Design the back half of a robot's skirt, through which a technician reaches the batteries and electrics. It is a cover only, knocked by chairs and wiped daily.

Heights are from the floor. Half width and rearward reach from the hem's middle: 274 and 276 mm at 110 high, 245 and 263 at 445, 170 and 193 at 785, 103 and 122 at 1,020. It spans 20 to 1,056 mm. The front half meets it in a plane 84 mm forward at the floor, leaning back 6 degrees.

Flush in it sit a hinged door, 222 × 442 mm with 32 mm corners, centred 401 mm up that plane, which needs 4 mm all round to swing; and a screwed oval cover, 218 mm wide, from 832 to 997 mm up the plane, with 2 mm round it.

Fittings: five M16 sensors at 122 high, 68 mm apart; an M16 socket at 650; M22 switches at 710 and 765, and another at 765, 60 mm to the left. Inner mounts have 3.8 mm pips. Yearly need: 200.

The openings decide how this shell is made. It is vacuum formed whole from ABS, with a 2.8 mm wall, and the openings are routed afterwards, so the tool stays a plain body without inserts. At 200 a year that tool is affordable, where an injection mould of this height is not.

The shell is widest at the joint plane and has 2 degrees of side draft, measured level. It must therefore be drawn off the tool level, 6 degrees from square to that plane. Drawn square to it, the sides would have next to no draft at the joint around 900 mm high, because the shell narrows upward there. The forming flange is trimmed off at the joint plane, together with 0.7 mm of wall.

The door's opening is 230 × 450 mm with 36 mm corners, which gives the 4 mm swing gap. The oval opening is 222 mm wide and runs from 830 to 999 mm up the plane. Both are cut square to that plane, so the router approaches from one direction.

Sensors and socket get 16.5 mm holes, the switches 22.5 mm. Blind dimples, 4 mm across and 0.6 mm deep before the drill's point, place the bonded mounts without showing through the paint.

The part in CadQuery (millimetres):

```python
"""Skirt rear."""

import math
import cadquery as cq

HEM_Z, SKIRT_TOP, SKIRT_WALL = 20, 1056, 2.8
SKIRT = [(-10, 270, -268, 272), (110, 274, -272, 276), (275, 266, -262, 274), (445, 245, -236, 263), (615, 214, -192, 237),
         (785, 170, -130, 193), (880, 140, -84, 164), (960, 115, -43, 135), (1020, 103, -23, 122), (1086, 99, -17, 119)]
SKIRT_LEVELS = [SKIRT[0][0] + (SKIRT[-1][0] - SKIRT[0][0]) * k / 30 for k in range(31)]
SKIRT_FULL, SKIRT_PROW = (2.0, 2.7), 0.09  # how full a section is in front and behind (2 is an ellipse), and how far its front draws in
SEAM_Y, SEAM_LEAN, SKIRT_DRAFT = -84, 6, 2
SEAM = cq.Plane((0, SEAM_Y, 0), (-1, 0, 0), (0, math.cos(math.radians(SEAM_LEAN)), -math.sin(math.radians(SEAM_LEAN))))
SEAM_LAND = 0.7  # what the cutter takes off the wall with the forming flange
DIMPLE = (4, 0.6)
CHASSIS_Z = 70
CHASSIS_T = 3
FLOOR = CHASSIS_Z + CHASSIS_T
SONAR_Z = 122
STOP_Z, POWER_Z, CHARGE_Z, RELEASE_X = 765, 710, 650, 60  # on the back
REAR_SONARS, REAR_SONAR_PITCH = range(-2, 3), 68  # a row low on the back; 300 behind it, their cones of 30 degrees cover more than the robot's width without a gap
COVER = [(0, 999), (55, 992), (88, 970), (108, 925), (111, 880), (96, 845), (50, 832), (0, 830)]  # half the opening under the waist: x, and up the seam plane
HATCH = (230, 450, 36)
HATCH_V = 401


def blend(rows, marks, s):
    """The row at s, on curves that pass through the given rows at their marks and never overshoot them."""
    steps = [b - a for a, b in zip(marks, marks[1:])]
    rates = [[(v - u) / h for u, v in zip(a, b)] for a, b, h in zip(rows, rows[1:], steps)]
    slopes = [rates[0], *([2 * p * q / (p + q) if p * q > 0 else 0 for p, q in zip(a, b)] for a, b in zip(rates, rates[1:])), rates[-1]]
    k = min(max(sum(m <= s for m in marks) - 1, 0), len(steps) - 1)
    t, h = (s - marks[k]) / steps[k], steps[k]
    return [(1 + 2 * t) * (1 - t) ** 2 * a + t * (1 - t) ** 2 * h * p + t * t * (3 - 2 * t) * b + t * t * (t - 1) * h * q
            for a, b, p, q in zip(rows[k], rows[k + 1], slopes[k], slopes[k + 1])]


def oval(turn, full):
    """A point of the unit oval of that fullness."""
    c, s = math.cos(turn), math.sin(turn)
    r = (abs(c) ** full + abs(s) ** full) ** (-1 / full)
    return r * c, r * s


def middle(ring):
    return sum(ring, cq.Vector()) * (1 / len(ring))


def sunk(rings, depth):
    """The rings moved in by depth, square to their surface; the first and the last stay flat."""
    count, last = len(rings[0]), len(rings) - 1

    def normal(i, k):
        a, b = max(k - 1, 0), min(k + 1, count - 1)
        return (rings[i][b] - rings[i][a]).cross(rings[min(i + 1, last)][k] - rings[max(i - 1, 0)][k]).normalized()

    way = depth * math.copysign(1, normal(last // 2, count // 2).dot(middle(rings[last // 2]) - rings[last // 2][count // 2]))
    out = [[p + normal(i, k) * way for k, p in enumerate(ring)] for i, ring in enumerate(rings)]
    for i in (0, last):
        centre, level = middle(rings[i]), middle(out[i])
        flat = (rings[i][0] - centre).cross(rings[i][count // 4] - centre).normalized()
        out[i] = [p - flat * (p - level).dot(flat) for p in out[i]]
    return out


def hull(rings, depth=0):
    """A smooth solid through the rings, or the one that lies depth inside it. Each ring is shut by a straight line."""
    wires = []
    for ring in sunk(rings, depth) if depth else rings:
        curve = cq.Edge.makeSpline(ring, parameters=list(range(len(ring))))
        wires.append(cq.Wire.assembleEdges([curve, cq.Edge.makeLine(ring[-1], ring[0])]))
    return cq.Solid.makeLoft(wires)


def seam_y(z):
    return SEAM_Y + z * math.tan(math.radians(SEAM_LEAN))


def skirt_point(z, turn, side):
    """A point of the front (side -1) or rear (1) half; turn runs from the left seam (0) to the right one (pi)."""
    _, half, front, rear = blend(SKIRT, [r[0] for r in SKIRT], z)
    deep = abs((rear if side > 0 else front) - seam_y(z))
    c, s = oval(turn, SKIRT_FULL[side > 0])
    return cq.Vector((half - math.tan(math.radians(SKIRT_DRAFT)) * deep * s) * c * (1 - SKIRT_PROW * s * s * (side < 0)), seam_y(z) + side * deep * s, z)


def skirt_body(side, depth=0):
    """One half of the skirt as a solid; it runs past the hem, the top and the seam."""
    return hull([[skirt_point(z, math.pi * k / 28, side) for k in range(-1, 30)] for z in SKIRT_LEVELS], depth)


def skirt_normal(z, turn, side):
    along = skirt_point(z, turn + 0.01, side) - skirt_point(z, turn - 0.01, side)
    up = skirt_point(z + 1, turn, side) - skirt_point(z - 1, turn, side)
    return along.cross(up).normalized() * side


def skirt_turn(x, z, side):
    """The turn at which that half reaches x."""
    turn = math.pi / 2
    for _ in range(60):
        turn += (skirt_point(z, turn, side).x - x) / 300
    return turn


def skirt_seat(z, side, x=0):
    """The plane that touches the skirt where a round fitting sits."""
    turn = skirt_turn(x, z, side)
    normal = skirt_normal(z, turn, side)
    return cq.Plane(skirt_point(z, turn, side), normal.cross(cq.Vector(0, 0, side)), normal)


def inside_skirt(z, degrees, side):
    """The point on the inside of that half, so many degrees round from the left seam."""
    turn = math.radians(degrees)
    normal = skirt_normal(z, turn, side)
    out = cq.Vector(normal.x, normal.y, 0)
    return skirt_point(z, turn, side) - out * (SKIRT_WALL / out.dot(out))


def skirt_dimples(*spots):
    """The rear half's dimples of one mount, whose spots are at z, degrees and side: all drilled the same way."""
    way = sum((skirt_normal(z, math.radians(degrees), side) for z, degrees, side in spots), cq.Vector())
    return [cq.Plane(inside_skirt(*spot), normal=way) for spot in spots if spot[2] > 0]


def dimple(at):
    """What the drill takes out of a wall at that plane."""
    r, deep = DIMPLE[0] / 2, DIMPLE[1]
    point = (
        cq.Workplane("XZ")
        .polyline([(0, -1.5), (r, -1.5), (r, deep), (0, deep + 0.6 * r)])
        .close()
        .revolve(360, (0, 0, 0), (0, 1, 0))
    )
    return point.val().moved(at.location)


# height, x and hole of each fitting on the back
FITTINGS = {**{f"rear sonar {k}": (SONAR_Z, k * REAR_SONAR_PITCH, 16.5) for k in REAR_SONARS},
            "stop": (STOP_Z, 0, 22.5), "power": (POWER_Z, 0, 22.5), "release": (STOP_Z, RELEASE_X, 22.5),
            "charge": (CHARGE_Z, 0, 16.5)}
PIP_Z = FLOOR + 24
DIMPLES = {"left": skirt_dimples((PIP_Z, 6, -1), (PIP_Z, 3, 1)), "right": skirt_dimples((PIP_Z, 174, -1), (PIP_Z, 177, 1)),
           "rear left": skirt_dimples((PIP_Z, 40, 1), (PIP_Z, 50, 1)), "rear right": skirt_dimples((PIP_Z, 140, 1), (PIP_Z, 130, 1)),
           "hinge": skirt_dimples((320, 122, 1), (420, 123, 1)), "keep": skirt_dimples((340, 62, 1), (400, 61, 1)),
           "cover left": skirt_dimples((860, 39, 1), (905, 32, 1)), "cover right": skirt_dimples((860, 141, 1), (905, 148, 1))}


def hatch_prism():
    return (
        cq.Workplane(SEAM)
        .workplane(offset=150)
        .center(0, HATCH_V)
        .rect(HATCH[0], HATCH[1])
        .extrude(300)
        .edges(cq.selectors.ParallelDirSelector(SEAM.zDir))
        .fillet(HATCH[2])
    )


def whole_edge(half):
    """Points along a smooth closed edge, from the points of its left half, top down."""
    edge = cq.Edge.makeSpline([cq.Vector(x, y, 0) for x, y in half + [(-x, y) for x, y in half[-2:0:-1]]], periodic=True)
    return [edge.positionAt(k / 48).toTuple()[:2] for k in range(48)]


def cover_prism():
    return (
        cq.Workplane(SEAM)
        .workplane(offset=30)
        .spline(whole_edge(COVER), periodic=True, makeWire=True)
        .extrude(200)
    )


def seam_edge(hand):
    """The left (1) or right (-1) edge of a half, in the seam's plane."""
    rim = [skirt_point(z, 0, 1) for z in range(HEM_Z - 28, SKIRT_TOP + 33, 12)]
    return [SEAM.toLocalCoords(cq.Vector(hand * (p.x - SEAM_LAND), p.y, p.z)).toTuple()[:2] for p in rim]


side = 1

left, right = seam_edge(1), seam_edge(-1)[::-1]
half = (
    cq.Workplane(SEAM)
    .moveTo(*left[0])
    .spline(left[1:], includeCurrent=True)
    .lineTo(*right[0])
    .spline(right[1:], includeCurrent=True)
    .close()
    .extrude(400)
    .intersect(cq.Workplane(obj=skirt_body(side)))
    .intersect(cq.Workplane("XY", origin=(0, 0, HEM_Z)).box(600, 600, SKIRT_TOP - HEM_Z, centered=(True, True, False)))
    .cut(cq.Workplane(obj=skirt_body(side, SKIRT_WALL)))
)
for z, x, hole in FITTINGS.values():
    half = half.cut(cq.Workplane(skirt_seat(z, side, x)).workplane(offset=-12).circle(hole / 2).extrude(24))
for mount in DIMPLES.values():
    for at in mount:
        half = half.cut(cq.Workplane(obj=dimple(at)))
half = half.cut(hatch_prism()).cut(cover_prism())

# In the own frame of skirt and hatch, which lies square to the seam.
result = half.rotate((0, 0, 0), (1, 0, 0), SEAM_LEAN)
```
